This cover closes the left wheel housing of a robot vacuum from above, and limits the arm's swing. Datum: floor under the robot's centre; x left, y rearward, z up.

It lies at z 32 on a frame with inside corners (82.9,-65), (108.5,-65), (108.5,-29.5), (124.2,-29.5), (124.2,44), (105.6,44), (105.6,26), (82.9,26). Screws of 2.9 mm pass at (76.5,-26), (76.5,2), (130.5,2), and of 2.2 mm at (114.5,-36), (98,32). The arm pivots at y -50, z 32 on journals of 28.4 mm (x 77-83) and 8 mm (x 108-111). Raised, its ear stops at z 49.8, y 4, with 8 N. Its upright horn, 2.4 mm thick, x 85-102, leans back 25° at full drop and must stop there. The horn's inner end, x 83-85, is a plate 8 mm wide where it passes the roof, and must stay free.

The wheel is 64 mm, x 107-123, axis y 10, z 32. A spring hook at (84.3,10.8,63) pulls forward with 8.1 N. A switch with 2 mm holes sits at (92.25,-30.4) and (98.75,-30.4), z 52. The deck above: z 68.5. 60,000 yearly.

Four jobs meet here: upper pivot halves, both stops, the spring's anchor and the switch's seat. One ABS moulding holds them in fixed relation.

A box with its roof at z 52 covers the arm, and an arch of 34 mm inside radius clears the wheel by 2 mm. Its outside ends at z 68, under the deck. Walls are 2 mm. A small pad under the roof meets the arm's ear. The horn passes through a window whose rear edge, at y -39.4, stops it at 25 degrees.

The spring pulls all the time, so creep matters. Its hook drops behind a nose 2.5 mm thick, joined to the post by a neck 4.6 mm high and 2.1 mm wide. There, 8.1 N at 2.7 mm gives 2.9 MPa in bending and 0.8 MPa in tension. An opening in the roof below the nose lets the mould form it without a slide.

Two pegs of 2.09 mm grip the switch's 2 mm holes.

The model, in build123d:

```python
"""Left wheel hood."""

import functools
import math
from build123d import *

DRAFT = 0.6  # on walls, ribs and bosses
EAR = 2  # thickness of screw ears
CORNER = 1  # radius of the inside corners between walls
SHUT_OFF = 3  # lean of the edges where the mould's halves close on each other
SCREW_CLEAR = 3.3
SMALL_CLEAR = 2.5
WHEEL_D = 64
AXLE_Z, ARM_X, DROP = WHEEL_D / 2, 83.3, 25
MODULE = 0.6
PINION_TEETH = 13
GEAR_TEETH = 37
CENTRES = MODULE * (PINION_TEETH + GEAR_TEETH) / 2
ARM_L = 4 * CENTRES
PIVOT_Y = -50
AXLE_Y = PIVOT_Y + ARM_L  # behind the robot's centre
CASE_R = 14.2
CASE_T = 2
CASE_SCREWS = [(x, s * 15.3) for x in (8, ARM_L - 6) for s in (1, -1)]
TRUNNION_D = 8
HORN_T, EYE_H, EYE_D = 2.4, 31, 1.6
HORN_FRONT = PIVOT_Y - 5.5  # front edge of the horn's window in the hood
BAY_IN, BAY_TRUNNION, BAY_WHEEL, BAY_OUT = 82.9, 108.5, 105.6, 124.2
BAY_FRONT, BAY_STEP, BAY_REAR, BAY_CASE = PIVOT_Y - 15, AXLE_Y - 39.5, AXLE_Y + 34, AXLE_Y + 16
WHEEL_BAY = [(BAY_IN, BAY_FRONT), (BAY_TRUNNION, BAY_FRONT), (BAY_TRUNNION, BAY_STEP), (BAY_OUT, BAY_STEP), (BAY_OUT, BAY_REAR), (BAY_WHEEL, BAY_REAR), (BAY_WHEEL, BAY_CASE), (BAY_IN, BAY_CASE)]
HOOD_T, HOOD_Z = 2, 52
MODULE_SCREWS, HOOD_SCREWS = [(76.5, -26), (76.5, 2), (130.5, 2)], [(114.5, BAY_STEP - 6.5), (98, BAY_CASE + 6)]
SPRING_X, SPRING_Z = ARM_X + CASE_T / 2, AXLE_Z + EYE_H
WHEEL_SPRING_L = 60
WHEEL_SPRING_Y = (PIVOT_Y + EYE_D / 2, PIVOT_Y + EYE_D / 2 + WHEEL_SPRING_L)
SPRING_POST, HOOK_NOSE, HOOK_NOSE_Z = 3.1, 2.5, SPRING_Z - 5  # the hood's post at its foot, and its nose, which the spring's hook drops behind
MICRO_AT = (95.5, -30.4)
MICRO_PITCH = 6.5
SIDES = (1, -1)  # left, right
CUT = Mode.SUBTRACT


def polygon(points, radius=0, grow=0):
    """A sketch through the points; a third number rounds that corner."""
    with BuildSketch() as shape:
        Polygon(*[p[:2] for p in points], align=None)
        if grow:
            offset(amount=grow, kind=Kind.INTERSECTION)
        for p in points:
            if len(p) > 2:
                fillet(shape.vertices().sort_by_distance((p[0], p[1], 0))[0], p[2])
        if radius:
            fillet(shape.vertices(), radius)
    return shape.sketch


def rectangle(x0, x1, y0, y1, radius=0):
    return polygon([(x0, y0), (x1, y0), (x1, y1), (x0, y1)], radius)


def links(width, *pairs):
    """Round-ended bars, each between two points."""
    with BuildSketch() as shape:
        for a, b in pairs:
            with Locations(((a[0] + b[0]) / 2, (a[1] + b[1]) / 2)):
                SlotCenterToCenter(math.dist(a, b), width, rotation=math.degrees(math.atan2(b[1] - a[1], b[0] - a[0])))
    return shape.sketch


def drafted(sketch, z0, z1, angle=DRAFT):
    """The sketch at z0, drawn up or down to z1; it narrows on the way by the draft angle."""
    solids = []
    for face in sketch.faces():
        solid = Solid.extrude(Pos(0, 0, z0) * face, (0, 0, z1 - z0))
        if angle:
            sides = [f for f in solid.faces() if abs(f.normal_at().Z) < 0.5]
            solid = solid.draft(sides, Plane((0, 0, z0), z_dir=(0, 0, z1 - z0)), angle)
        solids.append(solid)
    return solids


def draw(sketch, z0, z1, mode=Mode.ADD, angle=DRAFT):
    """Feature: a drafted wall, rib or pocket."""
    add(drafted(sketch, z0, z1, angle), mode=mode)


def slab(sketch, z0, z1, mode=Mode.ADD):
    """Feature: a straight extrusion."""
    draw(sketch, z0, z1, mode, 0)


def cones(d, z0, z1, places=((0, 0),), angle=DRAFT):
    """Round solids, d across at z0, that narrow toward z1."""
    h, planes = abs(z1 - z0), [Plane((x, y, z0), z_dir=(0, 0, z1 - z0)) for x, y in places]
    return [Solid.make_cone(d / 2, d / 2 - h * math.tan(math.radians(angle)), h, p) if angle else Solid.make_cylinder(d / 2, h, p) for p in planes]


def rod(d, z0, z1, places=((0, 0),)):
    add(cones(d, z0, z1, places, 0))


def hole(d, z0, z1, places=((0, 0),)):
    add(cones(d, z0, z1, places, 0), mode=CUT)


def across(sketch, x0, x1):
    """A sketch in (y, z), extruded from x0 to x1."""
    return [Solid.extrude(Plane.YZ.offset(x0) * f, (x1 - x0, 0, 0)) for f in sketch.faces()]


def saddles():
    """Room for the arm's two trunnions, between cradle and hood."""
    places = ((2 * CASE_R, BAY_IN - 4), (TRUNNION_D, BAY_TRUNNION - 1))
    return [Solid.make_cylinder(d / 2 + 0.1, 5, Plane((x, PIVOT_Y, AXLE_Z), z_dir=(1, 0, 0))) for d, x in places]


def module_flange():
    """Where cradle and hood meet: their wall and their ears."""
    with BuildSketch() as flange:
        add(polygon(WHEEL_BAY, 2, HOOD_T))
        add(links(7, *[((x, y), (x + math.copysign(4, 100 - x), y)) for x, y in MODULE_SCREWS]))
        add(links(6, *[((x, y), (x, y - math.copysign(4, y))) for x, y in HOOD_SCREWS]))
        add(polygon(WHEEL_BAY), mode=CUT)
    return flange.sketch


def hood_form(grow):
    """The room under the hood, or with grow its outside: a box over the arm and an arch over the wheel."""
    box = polygon(WHEEL_BAY[:4] + [(BAY_OUT, BAY_CASE), WHEEL_BAY[-1]], grow=grow)
    with BuildPart() as form:
        draw(box, AXLE_Z, HOOD_Z - HOOD_T + grow)
        arch = Solid.make_cylinder(BAY_REAR - AXLE_Y + grow, 40, Plane((BAY_WHEEL - 10, AXLE_Y, AXLE_Z), z_dir=(1, 0, 0)))
        add(arch & drafted(rectangle(BAY_WHEEL - grow, BAY_OUT + grow, AXLE_Y - 40, AXLE_Y + 40), AXLE_Z, 80)[0])
        fillet([e for e in form.edges() if (e @ 0.5).Z > AXLE_Z + 1 and not e.is_interior], CORNER + grow)
    return form.part


def horn_stop_y():
    """Where the horn meets the hood's roof at full drop."""
    drop = math.radians(DROP)
    return PIVOT_Y + (HORN_T / 2 - 0.07 + (HOOD_Z - AXLE_Z) * math.sin(drop)) / math.cos(drop)


def post_taper(front):
    """A wedge whose sides are those of the spring's post."""
    return drafted(rectangle(SPRING_X - SPRING_POST / 2, SPRING_X + SPRING_POST / 2, front, BAY_REAR), HOOD_Z - 1, SPRING_Z + 3, SHUT_OFF)[0]


def nose_window():
    """The room under the nose of the spring's post: it widens down to the hood's roof, and runs on as a groove in the wall."""
    y, foot = WHEEL_SPRING_Y[1], HOOD_Z - 1
    front = y - HOOK_NOSE - (HOOK_NOSE_Z - foot) * math.tan(math.radians(SHUT_OFF))
    above = post_taper(front) & drafted(rectangle(0, BAY_OUT, 0, y + 0.3), foot, HOOK_NOSE_Z, 0)[0]
    return [above, *drafted(rectangle(SPRING_X - SPRING_POST / 2, SPRING_X + SPRING_POST / 2, front, y + 0.3), foot, AXLE_Z, -DRAFT)]


def hood_reliefs():
    """Where the fillet under the hood's roof gives way: to the horn, and to the gear case's rear ear."""
    ear = PIVOT_Y + CASE_SCREWS[2][0]
    spans = [(HORN_FRONT, horn_stop_y() + 5), (ear - 2.5, ear + 2.5)]
    return [drafted(rectangle(ARM_X - 0.2, ARM_X + CASE_T, *span), HOOD_Z - HOOD_T - 2 * CORNER, HOOD_Z - HOOD_T, 0)[0] for span in spans]


@functools.cache
def make_left_hood():
    roof = HOOD_Z - HOOD_T
    with BuildPart() as hood:
        add(hood_form(HOOD_T))
        slab(module_flange(), AXLE_Z, AXLE_Z + EAR)
        add(hood_form(0), mode=CUT)
        add(saddles() + hood_reliefs() + nose_window(), mode=CUT)
        hole(SCREW_CLEAR, AXLE_Z, AXLE_Z + EAR, MODULE_SCREWS)
        hole(SMALL_CLEAR, AXLE_Z, AXLE_Z + EAR, HOOD_SCREWS)
        y = PIVOT_Y + CASE_SCREWS[2][0]
        slab(rectangle(ARM_X + 0.5, ARM_X + 5, y - 2, y + 2), AXLE_Z + CASE_SCREWS[2][1] + 2.5, roof)  # the arm's upper stop
        front, stop, x = HORN_FRONT, horn_stop_y(), ARM_X + CASE_T + 0.5
        slab(polygon([(ARM_X - 0.2, front), (102.6, front), (102.6, stop), (x, stop), (x, stop + 5), (ARM_X - 0.2, stop + 5)]), roof, HOOD_Z, CUT)  # the horn's window
        rod(2.09, HOOD_Z, HOOD_Z + 3, [(MICRO_AT[0] + s * MICRO_PITCH / 2, MICRO_AT[1]) for s in SIDES])
        y, top = WHEEL_SPRING_Y[1], SPRING_Z + 1.9
        nose = [(y + 1.2, SPRING_Z - 0.4, 0.3), (y, SPRING_Z - 0.4, 0.3), (y - 0.05, top), (y - HOOK_NOSE + 0.1, top), (y - HOOK_NOSE, HOOK_NOSE_Z), (y + 0.2, HOOK_NOSE_Z)]
        post = polygon([(y + 0.3, HOOD_Z - 1), (y + 14, HOOD_Z - 1), (y + 14, HOOD_Z), (y + 4, top), (y + 1.3, top), *nose])
        add(across(post, SPRING_X - 2, SPRING_X + 2)[0] & post_taper(y - 5))  # post for the spring
    return hood.part


result = make_left_hood()
```
